Design the pull element that clamps a wooden table rail against a 4 mm steel plate, with about 1,000 N of tension. It slides in an 8.2 mm hole, 58.5 mm deep, in the rail's end face, which is the datum. The plate has an 8.5 mm entry hole leading to a 5.3 mm slot, with a 7 mm, 90 degree countersink at the slot's end in its back; behind the plate there are 3 mm of free room. An M6 set screw with a 90 degree cone point and a 1.5 mm tip comes in square to the hole, 50 mm from the datum, and must both draw the part in and, when backed off, let it out far enough to slide along the slot. Dry indoor use, 2,000 a year.

Turning it from 8 mm free-cutting bright bar leaves the outside as bought; it is then drilled, tumbled and zinc-plated. The head is a 45 degree cone from a 5 mm neck up to the full 8 mm. It matches the plate's countersink and stands 5.5 mm out of the rail when tight. At 1,000 N the neck sees 1,000 / 19.6 = 51 MPa.

The neck begins 1.5 mm inside the rail. The part can therefore come out 1.5 mm to free its head, and the thick body still does not enter the slot.

The screw works in a 7 mm conical dimple placed 49 mm from the datum, 1 mm nearer the head than the screw. Its point thus bears on the far flank and pulls inward, with 0.5 mm of draw left for bedding-in before the tail meets the hole's floor. An 8 mm tail beyond the screw keeps the stud guided.

The part in CadQuery (millimetres):

```python
"""Long stud."""

import cadquery as cq

PLATE_T = 4
SEAT_D = 7  # a countersink in the back: a head that is drawn into it cannot rise in the slot
STUD_D = 8
NECK_D = 5
STUD_HEAD_H = 2.5
REACHES = (50, 28)  # from the rail's end to the set screw: of this stud, and of a shorter one
STUD_TAIL = 8
DIMPLE_D = 7
DIMPLE_PILOT_D = 2
DRAW = 1
RELEASE = 1.5  # a slack stud comes out so far, and its head leaves the seat
CHAMFER = 0.5
NECK_L = RELEASE + PLATE_T - (SEAT_D - NECK_D) / 2
STUD_OUT = NECK_L - RELEASE + STUD_HEAD_H


def dimple(reach):
    """Lies nearer the head than the set screw does, so that the cone bears on its far flank."""
    return cq.Workplane("YZ", origin=(STUD_D / 2, 0, DRAW - reach))


reach = REACHES[0]

r, neck, cone = STUD_D / 2, NECK_D / 2, NECK_L - RELEASE
part = (
    cq.Workplane("XZ")
    .polyline([(0, STUD_OUT), (0, -reach - STUD_TAIL), (r, -reach - STUD_TAIL), (r, -RELEASE), (neck, -RELEASE),
               (neck, cone), (r, cone + r - neck), (r, STUD_OUT)])
    .close()
    .revolve(360, (0, 0, 0), (0, 1, 0))
    .faces("<Z or >Z").edges().chamfer(CHAMFER)
)

result = (
    part.copyWorkplane(dimple(reach))
    .pushPoints([(0, 0)])
    .cskHole(DIMPLE_PILOT_D, DIMPLE_D, 90, depth=STUD_D / 2)
)
```
